- Carries the emergency stop and two push buttons of a mobile robot behind a movable window, and catches hard blows on that window.
- Datum: the robot's axis, on the underside of the deck from which the panel hangs. Distances go outward and down.
- Deck: screw holes for M4 at 158 out, 14 and 62 to each side. Another part's screw head, 7.6 across and 2.2 high, stands under the deck at 147 out, 30.5 to the left as seen from outside. Two more of that size stand at 151 out, 87 to each side.
- Panel face: 172 out. Stop at the centre, 45 down; buttons 33 to each side, 32 down. All are standard 16 mm units.
- The window's yoke slides on two shafts, 58 to each side, 40 down. Their flanged bearings sit behind the panel, each with M3 screws 10 above and below. Return springs, 8 mm outside, stand on the bearings' flanges.
- The yoke lands flat on the panel's face, down to 72 below the deck, with up to 250 N.
- Free room: 200 wide, 90 down.
- 2,000 a year.

The blow sets the sheet. If all 250 N lands at the yoke's lower edge, about 70 mm below the flange, a panel 148 mm wide and 4 mm thick sees 250 × 70 / 395 mm³ = 44 MPa at its bend. S235 takes that easily, and the same 4 mm gives the M4 deck screws a full thread in the flange, with no nuts to hold overhead.

So it is an angle with one bend. The flange lies under the deck and turns inward, and the face hangs 72 mm down. The flange ends 152 mm out and clears the nearest screw head under the deck by 1.3 mm. A flange 1 mm longer would clear it by only 0.3 mm, less than the 0.5 mm of play in the two parts' screw holes. Three holes of 16.2 mm take the stop and the buttons.

At each shaft a 9 mm hole lets the return spring pass through the panel and stand on the bearing's flange behind it. That gives the spring 4 mm more length than if it stood on the face. M3 threads above and below hold the bearing. Laser-cut, bent, tapped and powder-coated.

The part in OpenSCAD (millimetres):

```openscad
// Service panel.
//
// The origin is on the robot's axis at floor level, Z up; the deck's underside is at Z 472, and outward is -Y.

$fn = 96;

SHIELD = [[0, 465], [55, 464], [76, 446], [0, 405]];  // the window's top, shoulder, tip, chin
PLATE_T = 4;
DOOR_DECK_Z = 472;
SERVICE_Y = -172;
SERVICE_SCREWS = [[14, -158], [62, -158]];
STOP_AT = [0, 427];
BUTTON_AT = [33, 440];
YOKE_GUIDE = [58, 432];
LINEAR_HOLES = [[0, 10], [0, -10]];
YOKE_SPRING_OUTER = 8;
eps = 0.01;

// Each point and its mirror image across the centre plane.
function both(points) =
    [for (p = points) for (side = p[0] == 0 ? [1] : [1, -1]) [side * p[0], p[1]]];

function arc(centre, r, from, to, steps = $fn / 4) =
    [for (i = [0:steps])
        let (a = from + (to - from) * i / steps)
        centre + r * [cos(a), sin(a)]];

// Lays XY out on a plane that faces outward, to -Y.
module facing(y) {
    translate([0, y, 0]) rotate([90, 0, 0]) children();
}

module level(z) {
    translate([0, 0, z]) children();
}

// The section of a sheet t thick from the flange's end to the foot, bent with an inside radius of t.
module bent_section(t, flange_end, foot) {
    bend = [SERVICE_Y + 2 * t, DOOR_DECK_Z - 2 * t];
    polygon(concat(
        [[flange_end, DOOR_DECK_Z]],
        arc(bend, 2 * t, 90, 180),
        [[SERVICE_Y, foot], [SERVICE_Y + t, foot]],
        arc(bend, t, 180, 90),
        [[flange_end, DOOR_DECK_Z - t]]
    ));
}

module holes(d, points, depth = PLATE_T) {
    for (p = points)
        translate(p) cylinder(d = d, h = depth + 2 * eps, center = true);
}

LINEAR_SCREWS = both([for (p = LINEAR_HOLES) YOKE_GUIDE + p]);

face = SERVICE_Y + PLATE_T / 2;
top = DOOR_DECK_Z - PLATE_T / 2;

difference() {
    rotate([90, 0, 90])
        linear_extrude(height = 2 * 74, center = true)
            bent_section(PLATE_T, face + 18, SHIELD[3][1] - 5);  // 1.3 clear of a screw head under the deck
    level(top) holes(4, both(SERVICE_SCREWS));
    facing(face) {
        holes(16.2, both([STOP_AT, BUTTON_AT]));  // IEC 60947-5-1, 16 mm
        holes(YOKE_SPRING_OUTER + 1, both([YOKE_GUIDE]));
        holes(3, LINEAR_SCREWS);
    }
}
```
